- One of two level members of a frame that stiffens a hinged control panel, 926 x 366, of 1.2 mm stainless 304.
- Measured from the panel's middle: one member lies above, one below. Two uprights, 266 long, stand between their ends and close the frame.
- The frame dips into a wall opening 840 wide, whose edges lie 147 above and 146 below. Behind the panel, a switch reaches 121 down.
- The panel swings about an upright axis 460.8 to one side and 7 in front of its face.
- Worst load: 100 N from someone leaning on the open panel. It rests on a bumper at its top, 870 from the hinges, so a push low down also twists it.
- Indoors, up to 85% humidity.
- Yearly need: 240.

An open panel held at the hinges and at one top corner twists easily, and flat sheet hardly resists that. A closed section does. I take stainless box tube, 10 x 20 with a 1 mm wall, which welds to the panel without mixing metals.

Its torsion constant is 4 x 169² / 53.4 = about 2,100 mm⁴. The same tube slit open would have about 18.

The 20 mm side points into the wall, where it helps most against bending. With 100 N in the middle of the 870 span, the moment is 100 x 870 / 4 = 21,750 N·mm. Even if one brace took it all, 21,750 / 253 mm³ gives 86 MPa, against a yield of 205.

The length is 830. That leaves 5 mm at each end of the opening, and about 4.7 as the free end swings out. The ends are sawn square, since the uprights butt against the brace's side. It needs no holes or bends.

The model, in OpenSCAD:

```openscad
// Long brace. Two long and two short ones make a closed frame, which keeps the open control panel from bending and twisting.
// Drawn as the upper one, along x from its own middle: its top lies on y = 0, and the side against the panel's back on z = 0.

$fn = 96;

THIN = 1.0;
TUBE_R = 2;
BRACE_FRAME = [830, 286];
BRACE_W = 10;
BRACE_D = 20;
length = BRACE_FRAME[0];
width = BRACE_W;
depth = BRACE_D;
wall = THIN;
radius = TUBE_R;

module rounded_rectangle(w, d, r) {
    offset(r = r)
        square([w - 2 * r, d - 2 * r], center = true);
}

rotate([90, 0, 90])
    linear_extrude(height = length, center = true)
        translate([-width / 2, -depth / 2])
            difference() {
                rounded_rectangle(width, depth, radius);
                rounded_rectangle(width - 2 * wall, depth - 2 * wall, radius - wall);
            }
```
